A robot's wrist has two small motor modules on crossed axes, and the part asked for here carries the cases of both. The first has its axis along x at z = 0 and its mounting face at x = 18; the second has its axis along y at z = -48 and its face at y = 18, and each is 46 mm in diameter, reaches 39.7 mm back from its face and mounts by a 31 mm pilot, four M2.5 screws and a 2 mm dowel on 39 mm, with its output 6 mm in front of the face. The hand may push with 65 N along x, 172 mm below the first axis, two light covers need an M2.5 thread each on the outside, and 80 pieces are wanted a year.

Each module needs one flat plate, and the two planes meet in a vertical edge, so the link is an angle of two 5 mm plates milled from a block of 7075. Cut in one piece, the two axes come out square without adjustment. The modules stand only 2 mm apart, so nothing can pass between them; the link runs round the outside.

Each plate is a ring round its 31 mm pilot, with 8 mm of metal where the four screws and the dowel sit. The plates overlap only at the corner, halfway between the axes. There they share a post of 5 × 5 mm, to which the first plate's inner radius of 6.5 mm adds 2.7 mm at the narrowest place. That neck of 5 × 7.7 mm is the weak spot: 65 × 148 / 32 = 300 MPa, three fifths of the yield strength. By this sum a softer alloy such as 6061 would yield here.

The upper edge of the second plate meets the inner face of the first just where this bending is greatest. Repeated pushes could crack a sharp corner there, so it has a radius of 6.5 mm too, which clears the first module by 2 mm. The sum above leaves out the metal that this radius adds.

Two M2.5 threads take the covers.

The model, in build123d:

```python
"""Wrist link. An angle that carries both wrist modules, square to each other."""

import math
from dataclasses import dataclass
from build123d import *

CLEAR = {2: 2.4, 2.5: 2.9, 3: 3.4, 4: 4.5, 5: 5.5, 6: 6.6, 8: 9}
SINK = {2: 4.4, 2.5: 5.1, 3: 6.1, 4: 7.8, 5: 9.5, 6: 11, 8: 14.5}
SNUG = 0.02  # a dowel's hole in the piece that comes off is reamed so much over size
SHIM = 0.2
LEAD = 0.4  # lead-in chamfer


@dataclass(frozen=True)
class Drive:
    """A joint module. Its mounting face is z = 0, its output points to +z."""
    d: int  # outside diameter
    plate: float  # thickness of the link plate that carries it
    pilot: float  # spigot in that plate
    centre: float  # spigot on the output flange
    mount: tuple  # bolt circles: count, thread, diameter, angle of the first screw, screw length
    out: tuple
    tie: tuple
    hub: tuple
    dowels: tuple  # count at each face, diameter, length, length at the mounting face, angles of the first on the mount and tie circles
    seal: tuple  # bore, outside, width
    bearing: tuple
    rotor_bearing: tuple
    z_bearing: float  # front face of the output bearing
    clamp: tuple  # ring behind its inner race: thickness, and how far its middle is set into the bore
    gear: tuple  # rigid ring outside, tooth circle, length of the set, ring width, room round the cup
    boss: tuple  # of the reducer's output: bore, outside, thickness under the screws
    waist: tuple  # grooves round the bearing housing: count, first edge, width, root diameter
    motor: tuple  # stator outside, air gap, length; radius of the flutes between the housing's ribs
    rotor: tuple  # length of its hub, depth of its magnet ring
    phases: tuple  # the stator's three leads: diameter, circle, angles
    tube: tuple  # outside, bore
    tube_bearing: tuple
    rings: tuple  # encoder rings: outside of the output's, bore and outside of the motor's
    board: tuple  # outside, number of its ears, angle of the first
    pad: tuple  # thermal pad: x of its outer end, length, width
    socket: tuple  # width, distance from the axis, angles, height of the plug's head, amperes
    cover: tuple  # thickness, and what is left of it under the tie screws
    kind: str = ""

    name = property(lambda s: f"{s.d} {s.kind}".strip())
    large = property(lambda s: s.d > 90)  # their flutes run from the motor's floor out through the cover
    nose = property(lambda s: s.plate + 1)
    rim = property(lambda s: max(s.d + 1, math.ceil(s.mount[2] + SINK[s.mount[1]]) + 2) / 2)  # of the link plate
    tightness = property(lambda s: 0.5 if s.d < 50 else 1)  # the smallest rings bear half the interference
    retainer = property(lambda s: s.z_bearing < 0)  # without one, the bearing's outer ring is the pilot and the link plate clamps it
    shoulder = property(lambda s: s.bearing[1] - (5 if s.bearing[1] > 30 else 2.5))
    lip = property(lambda s: min(s.shoulder, s.seal[1] - 2 * s.tightness))
    z_seal = property(lambda s: max(s.z_bearing + 1, SPIGOT - s.seal[2]))
    z_face = property(lambda s: min(s.z_bearing - PROUD, 0))
    z_inner = property(lambda s: s.z_bearing - s.bearing[2])
    z_shim = property(lambda s: s.z_inner - SHIM)
    z_hub = property(lambda s: s.z_shim + s.clamp[1])
    z_gear = property(lambda s: s.z_hub - s.clamp[0])
    z_motor = property(lambda s: s.z_gear - s.gear[2])
    z_ring = property(lambda s: s.z_motor + s.gear[3])
    z_stator = property(lambda s: s.z_motor - MOTOR_WALL)
    z_rotor = property(lambda s: s.z_stator - s.motor[2])
    z_cover = property(lambda s: s.z_rotor - BOARD_ROOM)
    z_rear = property(lambda s: s.z_cover - s.cover[0])
    z_seats = property(lambda s: (s.z_motor - 1 - s.rotor_bearing[2], s.z_rotor + s.rotor[0]))
    z_tube = property(lambda s: (s.z_rotor - TUBE_END, max(s.z_bearing, 0)))
    output_ring = property(lambda s: OUTPUT_RING if s.d < 50 else MAGNET_RING)  # its thickness
    z_tail = property(lambda s: s.z_cover - TRANSISTOR - GAP_PAD / 2 - s.tube_bearing[2])


SPIGOT = 2
PROUD = 1.5
MOTOR_WALL = 2.5
BOARD_ROOM = 5
TRANSISTOR = 1.1
GAP_PAD = 0.8
TUBE_END = 4
OUTPUT_RING = 1
MAGNET_RING = 2.5
D46 = Drive(46, 5, 31, 9, mount=(4, 2.5, 39, 45, 10), out=(4, 2.5, 17, 45, 6), tie=(4, 2, 35, 0, 30), hub=(6, 2.5, 10.5, 0, 8), dowels=(1, 2, 6, 8, 22.5, 67.5),
            seal=(24, 28, 3), bearing=(15, 26, 5), rotor_bearing=(8, 12, 3.5), z_bearing=-2, clamp=(0, 0), gear=(40, 28, 10, 4, 30), boss=(6.5, 18, 3), waist=(0,),
            motor=(30, 20, 10, 40), rotor=(3.5, 2), phases=(1, 25, (150, 180, 210)), tube=(5, 4.3), tube_bearing=(7, 11, 2.5), rings=(11, 13.5, 18.5),
            board=(29, 2, 72), pad=(), socket=(6, 11, (22, -22), 4, 5), cover=(5, 3))
WRIST = 48
WRIST_OFF = 18
WRIST_COVER_SCREW = 20


def top(z=0):
    return Plane.XY.offset(z)


def front(x=0):
    """Sketch axes y and z."""
    return Plane.YZ.offset(x)


def side(y=0):
    """Sketch axes x and z; it faces -y."""
    return Plane.XZ.offset(-y)


def polar(r, angle, about=(0, 0)):
    return about[0] + r * math.cos(math.radians(angle)), about[1] + r * math.sin(math.radians(angle))


def circle_of(count, d, start=0, about=(0, 0)):
    return [polar(d / 2, start + 360 * k / count, about) for k in range(count)]


def outline(corners, plane=Plane.XY, r=0):
    """A polygon of corners (u, v) or (u, v, radius)."""
    ends = []
    for k, corner in enumerate(corners):
        a, b, c = (Vector(*p[:2]) for p in (corners[k - 1], corner, corners[(k + 1) % len(corners)]))
        radius, u, v = corner[2] if len(corner) > 2 else r, (a - b).normalized(), (c - b).normalized()
        half = math.radians(u.get_angle(v)) / 2
        ends.append([b + u * (radius / math.tan(half)), b + (u + v).normalized() * (radius / math.sin(half) - radius), b + v * (radius / math.tan(half))] if radius else [b])
    edges = []
    for this, after in zip(ends, ends[1:] + ends[:1]):
        edges += [Edge.make_three_point_arc(*this)] if len(this) == 3 else []
        edges += [Edge.make_line(this[-1], after[0])] if (after[0] - this[-1]).length > 1e-6 else []
    return facing(Face(Wire(edges)), plane)


def facing(face, plane):
    return plane.from_local_coords(face if face.normal_at().Z > 0 else -face)


def rectangle(u0, u1, v0, v1, plane=Plane.XY, r=0):
    return outline([(u0, v0), (u1, v0), (u1, v1), (u0, v1)], plane, r)


def spots(plane, points, back=False):
    """Places on a face, with z out of it; back: the face looks against the plane's normal."""
    return [plane.location * Pos(*p) * Rot(180 * back, 0, 0) for p in points]


def drill(places, *steps):
    """Holes of one or more steps (diameter, depth)."""
    for d, depth in steps:
        with Locations(*places):
            Cylinder(d / 2, depth, align=(Align.CENTER, Align.CENTER, Align.MAX), mode=Mode.SUBTRACT)


def sink(places, m, through, deep=None):
    """Counterbored clearance holes for cap screws."""
    drill(places, (SINK[m], deep or m), (CLEAR[m], through))


def seat(places, d, depth, lead=LEAD):
    """A bore that fits, with its lead-in."""
    drill(places, (d, depth))
    if lead:
        with Locations(*places):
            Cone(d / 2, d / 2 + lead, lead, align=(Align.CENTER, Align.CENTER, Align.MAX), mode=Mode.SUBTRACT)


def bolt_points(circle):
    count, _, d, start, _ = circle
    return circle_of(count, d, start)


def mount_dowels(s):
    return circle_of(s.dowels[0], s.mount[2], s.dowels[4])


def mount_screws(s, at):
    """In the plate that carries a module: counterbored bolt circle and dowel holes. at: the module's place."""
    sink([at * p for p in spots(top(s.plate), bolt_points(s.mount))], s.mount[1], s.plate)
    drill([at * p for p in spots(top(s.plate), mount_dowels(s))], (s.dowels[1] + SNUG, s.plate))


def mount_holes(s, at, lead=LEAD):
    """With the pilot bore and, for a module without a retainer, the seat of its seal."""
    seat([at * Rot(180, 0, 0)], s.pilot, s.plate if s.retainer else s.z_bearing, lead)
    if not s.retainer:
        drill([at * Pos(0, 0, s.plate)], (s.lip, s.plate))
        seat([at * Pos(0, 0, s.plate)], *s.seal[1:])
    mount_screws(s, at)


def frame(origin, z, x):
    return Plane(origin, x_dir=x, z_dir=z).location


def wrist_modules():
    return frame((WRIST_OFF, 0, 0), (1, 0, 0), (0, 0, 1)), frame((0, WRIST_OFF, -WRIST), (0, 1, 0), (0, 0, -1))


def wrist_screws():
    """One for each cover."""
    return spots(side(WRIST_OFF + D46.plate), [(0, WRIST_COVER_SCREW - WRIST)], True) + spots(front(WRIST_OFF + D46.plate), [(0, -WRIST_COVER_SCREW)])


r, outer = D46.d / 2 + 0.5, WRIST_OFF + D46.plate
with BuildPart() as link:
    extrude(outline([(-r, r, r), (-r, -WRIST / 2, r), (WRIST_OFF, -WRIST / 2, 6.5), (WRIST_OFF, -WRIST), (outer, -WRIST), (outer, r, r - 0.5)], front(WRIST_OFF)), D46.plate)
    # the second plate runs up the post, so that a radius fills the corner where the neck is bent most
    extrude(outline([(-r, -WRIST - r, r), (outer, -WRIST - r, r - 0.5), (outer, 0), (WRIST_OFF, 0), (WRIST_OFF, -WRIST / 2, 6.5), (-r, -WRIST / 2, 4)], side(outer)), D46.plate)
    extrude(rectangle(WRIST_OFF, outer, WRIST_OFF, outer), -WRIST)
    for at in wrist_modules():
        mount_holes(D46, at)
    drill(wrist_screws(), (2.5, D46.plate))

result = link.part
```
